The housing is the body of a water-cooled servomotor: it joins both end shields and closes the water jacket. 2,000 a year. Distances run back from its front end; positions are (across, up) from the axis.

- Length between shields: 445 mm, within a 190 mm square.
- Each shield: 176 mm spigot, 8 mm long, with an O-ring that measures 176.8 mm free; M6 screws at (±76, ±56) and (±56, ±76); 3 mm dowel at (17, -90.5).
- Jacket sleeve: 174.08 mm, from 35 to 368 mm, entering from the front; its 175.8 mm collar stops at 40 mm. Its O-rings measure 175.2 mm free and must survive fitting.
- G3/8 water ports on the left: at 62 mm, 5 mm above the axis, and at 337 mm, 2.5 mm below it. Pressure 10 bar.
- M12 mounting bolts at (±76, ±76), heads beside the front end.
- On top: M6 box screws 52 mm either side of centre at 262 and 422 mm, 32 mm lead hole at 411 mm, M6 earth screw at 373 mm, 6 mm pin at 361 mm.
- M6 lug screws on both sides, 52 mm up, at 177.5 and 224.5 mm.
- Torque 320 Nm.

One section serves the full 445 mm, so I extrude it in 6063-T6, saw it and machine only the fits and holes. The section is a 190 mm tube with four flat pads 124 mm wide. Between pads it stays round, 12.5 mm from the mounting bolts' axes, so the 18 mm head of an M12 cap screw fits.

Each pad has two T-slots at 52 mm from its middle, 10.6 mm wide behind a 3.5 mm lip. Nuts slid into them take the box and lug screws without any drilling. Shallower grooves run beside them.

The bore is honed to 174 mm, which gives the sleeve 0.08 mm of grip. Both mouths are counterbored to 176 H7 with a lead-in. A second lead-in, from the collar's shoulder at 40 mm into the bore, opens to 175.2 mm at 20 degrees, 1.65 mm long, with the edge deburred smooth. Warming the housing to 110 C for fitting adds nearly 0.4 mm, so the sleeve's 175.2 mm O-rings enter clear of the edge; a lead-in of 174.6 mm would reach only 175.0 mm warm, and could cut them. The collar keeps a 0.3 mm ledge once cold. At each port I undercut the bore to 175.6 mm over 17 mm, with 20 degree ramps, so the sleeve's rear O-ring passes the thread edges without touching. The thinnest wall there is 5.8 mm: 1 MPa x 87.8 / 5.8 = 15 MPa.

The part in build123d (millimetres):

```python
"""Housing, built back along z from its front end at z = 0, with y up.

PORTS and the names that end in _X count from the motor's mounting face, FLANGE_T ahead of that end.
"""

from math import radians, sqrt, tan
from build123d import *

WIDTH = 190
HALF = WIDTH / 2
FLANGE_T = 25
TIE_U = 76
TIE_V = 56
TIE_THREAD = 20
TIE_POINTS = [(a * u, b * v) for u, v in ((TIE_U, TIE_V), (TIE_V, TIE_U)) for a in (1, -1) for b in (1, -1)]
DOWEL_AT = (17, -90.5)
DOWEL_SEAT = 7
DOWEL_FIT = 2.98
SPIGOT_BORE = 176
SPIGOT_L = 8
HOUSING_L, PAD_HALF = 445, 62
GROOVES = [(22.5, 2.5, 4), (28, 2.5, 1.2), (34, 5.5, 8), (43, 2.5, 1.2)]  # from the pad's middle, width, depth
SLOT_V, SLOT_NECK = 52, 6.6
SLOT_LIP = 3.5
SLOT_W = 10.6
SLOT_H = 7.5
HOUSING_BORE = 174
LEAD_HOLE_X, LEAD_HOLE_D = 436, 32
PORTS = [(87, 5), (362, -2.5)]  # behind the mounting face, above the axis
G38 = 16.66
UNDERCUT_D, UNDERCUT_W, UNDERCUT_RAMP = 175.6, 17, 20  # lets the jacket O-ring pass clear of the port holes
SLEEVE_X = 60
COLLAR_L = 5
PIN_X = 386
PIN_FIT = 5.98
BOND_X = 398
FLIP = Rot(180, 0, 0)


def lean(height, angle):
    return height * tan(radians(angle))


def half_section(points):
    """A sketch to revolve about z, from (diameter, z) corners; a third number rounds the corner."""
    with BuildSketch(Plane.XZ) as section:
        Polygon(*[(p[0] / 2, p[1]) for p in points], align=None)
        for d, z, radius in (p for p in points if len(p) == 3):
            fillet(section.vertices().sort_by_distance((d / 2, z, 0))[0], radius)
    return section.sketch


def drilled(d, depth):
    """The room of a blind hole with its drill point, down from z = 0."""
    with BuildPart() as hole:
        revolve(half_section([(0, 0), (d, 0), (d, -depth), (0, -depth - lean(d / 2, 31))]), Axis.Z)
    return hole.part


COLLAR_SEAT = SLEEVE_X + COLLAR_L - FLANGE_T
REAR_COUNTERBORE = SPIGOT_L + 2


def mouth_profile(depth):
    """A counterbore of the housing, with a lead-in for the shield's O-ring and one at its foot, into the bore, for the sleeve's."""
    return [(SPIGOT_BORE + 1.2, 0), (SPIGOT_BORE, 1.5), (SPIGOT_BORE, depth), (HOUSING_BORE + 1.2, depth), (HOUSING_BORE, depth + 1.65)]


def undercut_profile(x, bore=HOUSING_BORE):
    """The undercut of the housing's bore at a port, with a ramp at each end."""
    start, end = x - FLANGE_T - UNDERCUT_W / 2, x - FLANGE_T + UNDERCUT_W / 2
    ramp = (UNDERCUT_D - bore) / 2 / tan(radians(UNDERCUT_RAMP))
    return [(bore, start - ramp), (UNDERCUT_D, start), (UNDERCUT_D, end), (bore, end + ramp)]


def housing_section():
    """A tube with four ribbed pads; the corners are free for the mounting bolts."""
    root = sqrt(HALF ** 2 - PAD_HALF ** 2)
    with BuildSketch() as eighth:
        with BuildLine():
            Polyline((HALF / sqrt(2), HALF / sqrt(2)), (0, 0), (HALF, 0), (HALF, PAD_HALF), (root, PAD_HALF))
            RadiusArc((HALF / sqrt(2), HALF / sqrt(2)), (root, PAD_HALF), HALF)
        make_face()
        for start, width, depth in GROOVES:
            with Locations((HALF, start + width / 2)):
                Rectangle(2 * depth, width, mode=Mode.SUBTRACT)
        with Locations((HALF, SLOT_V)):
            Rectangle(2 * SLOT_LIP, SLOT_NECK, mode=Mode.SUBTRACT)
        with Locations((HALF - SLOT_LIP - SLOT_H / 2, SLOT_V)):
            Rectangle(SLOT_H, SLOT_W, mode=Mode.SUBTRACT)
        fillet(eighth.vertices().filter_by_position(Axis.Y, 1, PAD_HALF + 1), 0.5)
        mirror(about=Plane.XZ)
    with BuildSketch() as section:
        with PolarLocations(0, 4):
            add(eighth.sketch)
    return section.sketch


with BuildPart() as housing:
    extrude(housing_section(), HOUSING_L)
    rear_mouth = [(d, HOUSING_L - z) for d, z in reversed(mouth_profile(REAR_COUNTERBORE))]
    undercuts = [corner for x, _ in PORTS for corner in undercut_profile(x)]
    revolve(half_section([(0, 0), *mouth_profile(COLLAR_SEAT), *undercuts, *rear_mouth, (0, HOUSING_L)]), Axis.Z, mode=Mode.SUBTRACT)
    with Locations((0, 0, 0), (0, 0, HOUSING_L)):
        with Locations(*TIE_POINTS):
            Cylinder(6 / 2, 2 * TIE_THREAD, mode=Mode.SUBTRACT)
    with Locations(Pos(*DOWEL_AT) * FLIP, Pos(*DOWEL_AT, HOUSING_L)):
        add(drilled(DOWEL_FIT, DOWEL_SEAT), mode=Mode.SUBTRACT)
    with Locations(*[Plane((-HALF, rise, x - FLANGE_T), z_dir=(-1, 0, 0)) for x, rise in PORTS]):
        Hole(G38 / 2, 12)
    with Locations(Plane((0, HALF, LEAD_HOLE_X - FLANGE_T), z_dir=(0, 1, 0))):
        Hole(LEAD_HOLE_D / 2, 12)
    with Locations(Plane((0, HALF, BOND_X - FLANGE_T), z_dir=(0, 1, 0))):
        Hole(6 / 2, 12)
    with Locations(Plane((0, HALF, PIN_X - FLANGE_T), z_dir=(0, 1, 0))):
        Hole(PIN_FIT / 2, 12)

result = housing.part
```
